- Shades a small vacuum window from metal vapour, and turns aside when someone, or a pyrometer, needs to look in.
- Datum: the point where the port's axis crosses the flap's shaft.
- The port is a tube of 36 mm bore. The window lies 45 mm further out, with a clear view 31 mm across.
- The shaft is 6 mm thick and crosses the bore. It comes in through a stub of tube, 12 mm outside and 8 mm inside, whose square end stands 17 mm from the port's axis. Its flat, 1 mm off its axis, has two M3 threads, 8 mm either side of the datum.
- Motion: 90° by hand. Only a friction brake holds the position.
- Ultra-high vacuum, 150 °C bakes, and deposits of zinc, selenium, tellurium, cadmium, manganese and a dopant that are cleaned off now and then.
- Thirty are needed a year.

Two circles bound this part: it must cover a 31 mm view and turn inside a 36 mm bore. A 32 mm disc does both. It overlaps the view by 0.5 mm all round and keeps about 2 mm from the tube, and 1.4 mm from the end of the shaft's stub. These gaps also absorb the play of the screws, whose 3.4 mm holes let the disc shift by 0.2 mm.

It carries no load but its own weight, so 0.5 mm sheet is enough. At 393 mm³ it weighs about 3 g, which the friction brake holds at any angle.

The two holes are 16 mm apart, to match the shaft. With two screws the disc cannot twist on its flat, and it comes off for cleaning.

Stainless 304L gives off little gas when baked and stands scraping. Dust of cadmium and selenium is poisonous, so the flap is scraped damp, in a fume hood and with gloves on. The outline and both holes are laser-cut in one go. A press tool would never pay at 30 a year. Tumbling takes off the burrs, which might otherwise flake into the chamber.

The part in build123d (millimetres):

```python
"""Window flap.

The origin is the disc's centre, on the face that lies on the shaft's flat, 1 mm off the datum.
x runs along the shaft, z away from it.
"""

from collections import namedtuple
from math import cos, radians, sin
from build123d import *

Flange = namedtuple("Flange", "od thick n bolt hole pcd recess knife tube bore gasket")
CF = {16: Flange(34, 7.5, 6, 4, 4.4, 27, 21.4, 18.3, 12, 8, 16),
      40: Flange(70, 12.7, 6, 6, 6.7, 58.7, 48.3, 41.9, 40, 36, 37),
      63: Flange(114, 17.5, 8, 8, 8.4, 92.2, 82.5, 77.2, 65, 61, 63.7),
      100: Flange(152, 20, 16, 8, 8.4, 130.3, 120.6, 115.3, 100, 96, 101.8),
      160: Flange(203, 22, 20, 8, 8.4, 181, 171.4, 166.1, 150, 144, 152.6),
      200: Flange(254, 24.5, 24, 8, 8.4, 231.8, 222.2, 216.9, 200, 194, 203.4)}
BLADE_T = 0.5
FLAP_SCREWS = 16
STAINLESS = "stainless steel 304L"
CUT = Mode.SUBTRACT
PIECES = {}


def listed(entry):
    """Enters a piece in the parts list, under the name of its function."""
    def enter(make):
        folder = make.__name__.removeprefix("make_")
        words = [w.upper().replace("X", "x") if w[-1].isdigit() else w for w in folder.capitalize().split("_")]
        PIECES[" ".join(words)] = entry if "bought" in entry else {"folder": folder, **entry}
        return make
    return enter


def made(material=STAINLESS, finish="stainless", **more):
    return listed({"material": material, "finish": finish, **more})


def polar(r, angle):
    return r * cos(radians(angle)), r * sin(radians(angle))


def boss(d, z0, z1, at=((0, 0),), mode=Mode.ADD):
    """Feature: a cylinder from z0 to z1 at each (x, y)."""
    with Locations(*[(x, y, (z0 + z1) / 2) for x, y in at]):
        Cylinder(d / 2, abs(z1 - z0), mode=mode)


def bore(d, z0, z1, at=((0, 0),)):
    boss(d, z0, z1, at, CUT)


def circle_of(r, n, first=0):
    return [polar(r, first + k * 360 / n) for k in range(n)]


@made()
def make_window_flap():
    with BuildPart() as part:
        boss(CF[40].bore - 4, 0, BLADE_T)
        bore(3.4, 0, BLADE_T, circle_of(FLAP_SCREWS / 2, 2))
    return part.part


result = make_window_flap()
```
